- This is the platform of a small stand that holds an infrared vehicle sensor level with passing model cars.
- Datum: midway between the two stand legs, on the platform's underside; the sensor looks toward -x. Sizes in mm.
- Legs: two, each 10 wide in x, with a tab 7 x 2.5 and 2.5 high, long in x, at y +8.75 and -8.75.
- Sensor board: lies on top, from x -28.5 to 3, 23.5 wide. M3 screws at x -9.5, y +8 and -8, with nuts below.
- Soldered leads under the board: three socket tails at 2.5 pitch, across the middle at x -4.6, 1.8 long; diode leads at x -25.5, out to y +7.8 and -7.8, 0.7 long.
- The diodes' tips reach x -37 and must look out freely.
- Load: the board, about 6 g, and pupils plugging in a lead.
- 6,000 a year, indoors.

The tabs are 2.5 high, so 2.5 plywood brings them flush with the top face and lets the board lie over them. The laser cuts the plate complete.

The plate measures 39.5 x 28, from x -33.75 to 5.75. It supports the whole board with about 2 to spare at each side, while the diodes' tips stand some 3 clear of its front edge. Corners are rounded to 2.5.

The leg slots are 0.08 under the tabs for a push fit. The screw holes are 3.2, and at x -9.5 their nuts clear the legs by over 1 mm.

Soldered leads would hold the board off the wood, so they get two windows: 4.5 x 8.5 for the socket's tails and 4 x 19 for both diodes. The board then clamps flat, without spacers.

The part in CadQuery (millimetres):

```python
"""Stand top."""

import cadquery as cq

T = 2.5                       # basswood plywood
FIT = 0.08                    # slots are this much under their tabs: a push fit, set by a trial cut on each batch of sheet
M3_HOLE = 3.2
STAND_TOP, STAND_TOP_AT, STAND_MODULE = (39.5, 28), -14, -9.5
STAND_GAP = 17.5
STAND_TAB = 7
XH_PITCH = 2.5
MODULE_HOLES = 16
SOCKET_X = 4.9
RELIEF_INFRARED = (-16, 0, 4, 19)


def stand_slots(piece):
    return piece.rarray(1, STAND_GAP, 1, 2).rect(STAND_TAB - FIT, T - FIT).cutThruAll()


def module_seat(piece, x, y, ways, relief):
    """Two screw holes, and windows for the leads that stand out behind a module."""
    relief_x, relief_y, width, depth = relief
    return (
        piece.center(x, y)
        .rarray(1, MODULE_HOLES, 1, 2)
        .hole(M3_HOLE)
        .moveTo(SOCKET_X, 0)
        .rect(4.5, ways * XH_PITCH + 1)
        .cutThruAll()
        .moveTo(relief_x, relief_y)
        .rect(width, depth)
        .cutThruAll()
    )


piece = (
    cq.Workplane("XY", origin=(STAND_TOP_AT, 0, 0))
    .box(*STAND_TOP, T, centered=(True, True, False))
    .edges("|Z")
    .fillet(2.5)
    .faces(">Z")
    .workplane(origin=(0, 0, T))
)
piece = stand_slots(piece)
piece = module_seat(piece, STAND_MODULE, 0, ways=3, relief=RELIEF_INFRARED)

result = piece
```
